Dealers change the battery of a floor robot from below, at the counter, and this part closes the bay; we need 2,000 a year. Take the centre of the bay's opening, at the belly's surface, as datum, with y to the rear and z up into the car. The opening is 83 wide and 74.6 mm long. Round it is a recess 2 deep, from x -43.2 to 43.2 and y -39.2 to 50.2. Two slots, 11 wide at x ±15, run 5.3 forward from the recess over a ledge at z 1.75, whose rear 1 mm slopes down to z 1.15. An M3 thread faces down at (0, 43). The pack is 68 wide, 74 long and 19 thick, has fully rounded front and rear ends, weighs 195 g and must stay centred, while foam above it presses down with 9 N. Its plug and socket, 5.2 thick, lie on the hatch beside it, from x 36.1 to 41.3 and y -17 to 3. Only a screw head may stand below the belly.

Pack and foam press on the hatch with only 11 N, so quick opening matters more than strength. It is a 2 mm ABS plate, 86 x 86 mm, in a recess about 3 mm longer. It goes in toward the rear and slides forward, and two tabs, 9 wide and 1 thick, then lie over the ledge by 2.3 mm, 1.3 of it on the level part. They start 1.5 thick, but the cut that slopes the ribs takes 0.5 off them; at about 3 N each they bend with some 5 MPa, where ABS bears about 40. One M3 screw at the rear stops it from sliding back, and alone holds the rear edge up.

As drawn, the hatch misses one need. The tabs' undersides lie at z 2 and the ledge at 1.75, so under the pack the front edge sinks 2 - 1.75 = 0.25 mm below the belly, where only a screw head may stand. The outer face and its grooves must move up by 0.5 mm; that leaves the plate 1.5 thick, and 0.25 mm for it to bend.

The tabs stand on the inner face and reach past the front edge at that level, so a plain mould parted there forms them without a side core. Two ribs, 56 long and 4 high, stand 0.6 mm from the pack's sides; their inner faces slope at the top to guide it in. Five shallow grooves across the outside give a thumb some grip in the sliding direction.

The model, in CadQuery:

```python
"""Battery hatch, in the car's coordinates: the centre of the bay's opening, at the belly's surface, lies at (0, -11, 15)."""

import math
import cadquery as cq

WALL = 2
DRAFT = 1
BELLY_Z = 15
CLEAR_D = 3.3
PIN_DRAFT = 0.6


def pairs(*spots):
    return [(side * x, y) for x, y in spots for side in (1, -1)]


BATTERY = (68, 74, 19)
BAY_Y = -11
FLOOR_Z = BELLY_Z + WALL
HATCH_X, HATCH_FRONT, HATCH_REAR, HATCH_SLIDE, HATCH_RIB, RIB_LEAD_IN = 43, -50, 36, 3, (1.5, 56, 4), (0.5, 2)
HATCH_SCREW = (0, 32)
TAB_X = 15
TAB_W = 9
HATCH_RIB_PLAY = 0.6


def blocks(spots, size, tip, root, radius=0, draft=DRAFT):
    """Drafted ribs, pads or pockets, of that size at the height tip, growing toward root."""
    grow = abs(root - tip) * math.tan(math.radians(draft))
    ends = []
    for z, more in ((tip, 0), (root, grow)):
        end = cq.Sketch().rect(size[0] + 2 * more, size[1] + 2 * more)
        if radius:
            end = end.vertices().fillet(radius + more)
        ends.append(end.moved(cq.Location((0, 0, z))))
    block = cq.Workplane("XY").placeSketch(*ends).loft(ruled=True).val()
    return cq.Workplane("XY").pushPoints(spots).eachpoint(lambda loc: block.moved(loc))


def make_battery_hatch():
    hatch = blocks([(0, (HATCH_FRONT + HATCH_REAR) / 2)], (2 * HATCH_X - 0.1, HATCH_REAR - HATCH_FRONT - 0.1), BELLY_Z, FLOOR_Z, 2)
    hatch = hatch.union(blocks(pairs((TAB_X, HATCH_FRONT)), (TAB_W, 2 * HATCH_SLIDE - 1), FLOOR_Z + 1.5, FLOOR_Z, 0.5))
    # two ribs stiffen it and keep the pack's underside in the middle; their inner faces slope, to lead it in; the cut for this also takes the tabs down to 1 thick
    x, top, (wide, high) = BATTERY[0] / 2 + HATCH_RIB_PLAY, FLOOR_Z + HATCH_RIB[2], RIB_LEAD_IN
    hatch = hatch.union(blocks(pairs((x + HATCH_RIB[0] / 2, BAY_Y)), HATCH_RIB[:2], top, FLOOR_Z, draft=PIN_DRAFT))
    lead_in = (
        cq.Workplane("XZ", origin=(0, BAY_Y, 0))
        .polyline([(wide / 2 - x, top - 1.5 * high), (x - wide / 2, top - 1.5 * high), (x + wide, top), (-x - wide, top)])
        .close()
        .extrude(HATCH_RIB[1], both=True)
    )
    screw_hole = cq.Workplane("XY", origin=(0, 0, BELLY_Z)).center(*HATCH_SCREW).circle(CLEAR_D / 2).extrude(WALL)
    grooves = blocks([(0, BAY_Y + y) for y in (-8, -4, 0, 4, 8)], (24, 1.4), BELLY_Z + 0.4, BELLY_Z - 0.1, 0.5, 10)
    return hatch.cut(lead_in).cut(screw_hole).cut(grooves)


result = make_battery_hatch()
```
